Each upper arm of a robot figure is covered by a smooth painted sleeve in two halves, and this half serves as the back of the left sleeve and the front of the right, which makes 600 a year. Taking the point where the level shoulder axis meets the upper arm's axis as datum, the sleeve starts at an 82 mm disc 41 mm toward the body, with a 75 mm disc, 4 mm thick, just inside it, turns through a right angle, and ends 120 mm down the arm, where a forearm shell 62 mm across continues flush and a 55.6 mm disc, 10 mm thick, bridges the joint. An 18 mm steel tube inside carries all the load, so the sleeve only has to survive knocks from passing guests and hide the cables.

Nothing but knocks loads this piece, so it can be a thin shell. I form it in ABS with a 2.5 mm wall and bond it round the discs.

The sleeve divides along the plane that contains both axes. Each half is then an open trough, at its widest on the seam, and comes straight off its plug in spite of the right-angled bend. The plug runs on past the seam with 3 degrees of draft, and that skirt is trimmed away.

At the shoulder the half is 41 mm deep to match the 82 mm disc, and at the cuff 31 mm to match the forearm. Inside, that leaves 77 mm for the 75 mm disc and 57 mm for the 55.6 mm one, so 1 mm and 0.7 mm a side for adhesive, but only at the seam and the crown. The draft also draws the curve in above the seam, most of all about 35 degrees up, by 0.8 mm at the shoulder and 0.6 mm at the cuff. There the gap is only about 0.2 mm and under 0.1 mm, less than a formed shell can be trusted to keep. The adhesive therefore goes on at the seam and the crown, and a disc that holds the seam open is sanded down at those tight spots before bonding. The cuff disc is half in the sleeve and half in the forearm, so it lines the two up.

Every joint edge is held back by 0.075 mm for a fine, even seam.

CAD program (CadQuery, mm):

```python
"""Sleeve half B."""

import math
from itertools import accumulate
import cadquery as cq

SEAM_GAP = 0.075
SHOULDER_IN = 41
CUFF = 120
ARM_WALL = 2.5
SLEEVE_ROWS = [(-52, -41, -52, 41, 41), (-41, -41, -36, 41, 41), (-37, -42, -12, 40, 41), (-34, -44, 13, 34, 41), (-32, -47, 31, 16, 41),
               (-31, -52, 38, -12, 40), (-31, -62, 38, -45, 38), (-31, -86, 35, -84, 35), (-31, -CUFF, 31, -CUFF, 31), (-31, -CUFF - 12, 30, -CUFF - 12, 30)]
DRAFT = 3  # along the seams of the arms


def even(rows, count, spans):
    """Rows at even steps, on curves that pass through the given ones without overshoot. spans: the distance between two rows."""
    steps = [spans(a, b) for a, b in zip(rows, rows[1:])]
    rates = [[(v - u) / h for u, v in zip(a, b)] for a, b, h in zip(rows, rows[1:], steps)]
    slopes = [rates[0], *([2 * p * q / (p + q) if p * q > 0 else 0 for p, q in zip(a, b)] for a, b in zip(rates, rates[1:])), rates[-1]]
    starts, out = [0, *accumulate(steps)], []
    for i in range(count):
        s = i * starts[-1] / (count - 1)
        k = max(j for j in range(len(steps)) if starts[j] <= s)
        t, h = (s - starts[k]) / steps[k], steps[k]
        out.append([(1 + 2 * t) * (1 - t) ** 2 * a + t * (1 - t) ** 2 * h * p + t * t * (3 - 2 * t) * b + t * t * (t - 1) * h * q
                    for a, b, p, q in zip(rows[k], rows[k + 1], slopes[k], slopes[k + 1])])
    return out


def limb_rings(rows, count):
    """Rings of half a limb above the XY plane; below it they run on with draft to a keel, as the forming tool does."""
    rings = []
    for ax, ay, bx, by, half in even(rows, count, lambda a, b: math.dist(a[:2], b[:2]) + math.dist(a[2:4], b[2:4]) + abs(a[4] - b[4])):
        middle, across = cq.Vector(ax + bx, ay + by, 0) / 2, cq.Vector(bx - ax, by - ay, 0) / 2
        spots = [(0, -40), (1, -14), (1, -7), *((math.cos(t), half * math.sin(t)) for t in (math.pi * k / 12 for k in range(13))), (-1, -7), (-1, -14)]
        rings.append([middle + across * (u * (1 - math.tan(math.radians(DRAFT)) * z / max(across.Length, half))) + cq.Vector(0, 0, z) for u, z in spots])
    return rings


def skin(rings, inset=0.0):
    """The solid through the rings, or through the surface that lies inset within them."""
    last, wires = len(rings) - 1, []
    girth = rings[last // 3]
    spacing = [0, *accumulate((b - a).Length for a, b in zip(girth, girth[1:] + girth[:1]))]
    for i, ring in enumerate(rings):
        before, after, middle = rings[max(i - 1, 0)], rings[min(i + 1, last)], sum(ring, cq.Vector()) / len(ring)
        normals = [(ring[(j + 1) % len(ring)] - ring[j - 1]).cross(after[j] - before[j]).normalized() for j in range(len(ring))]
        outward = math.copysign(1, sum(n.dot(p - middle) for n, p in zip(normals, ring)))
        points = [p - n * (outward * inset) for p, n in zip(ring, normals)]
        if i in (0, last):  # the two ends stay flat
            axis = (ring[0] - middle).cross(ring[len(ring) // 4] - middle).normalized()
            crown = points[6:-5]
            level = sum(p.dot(axis) for p in crown) / len(crown)
            points = [p - axis * (p.dot(axis) - level) for p in points]
        wires.append(cq.Wire.assembleEdges([
            cq.Edge.makeSpline(points[1:], parameters=spacing[1:-1]),
            cq.Edge.makeLine(points[-1], points[0]),
            cq.Edge.makeLine(points[0], points[1]),
        ]))
    return cq.Solid.makeLoft(wires)


def sleeve_body(inset=0.0):
    return cq.Workplane(obj=skin(limb_rings(SLEEVE_ROWS, 24), inset))


def make_sleeve_front():
    """x runs from the trunk outward, y up the arm."""
    room = (
        cq.Workplane("XY")
        .box(120, 200, 60, centered=False)
        .translate((SEAM_GAP - SHOULDER_IN, SEAM_GAP - CUFF, SEAM_GAP))
    )
    return sleeve_body().intersect(room).cut(sleeve_body(ARM_WALL))


result = make_sleeve_front().mirror("XY")
```
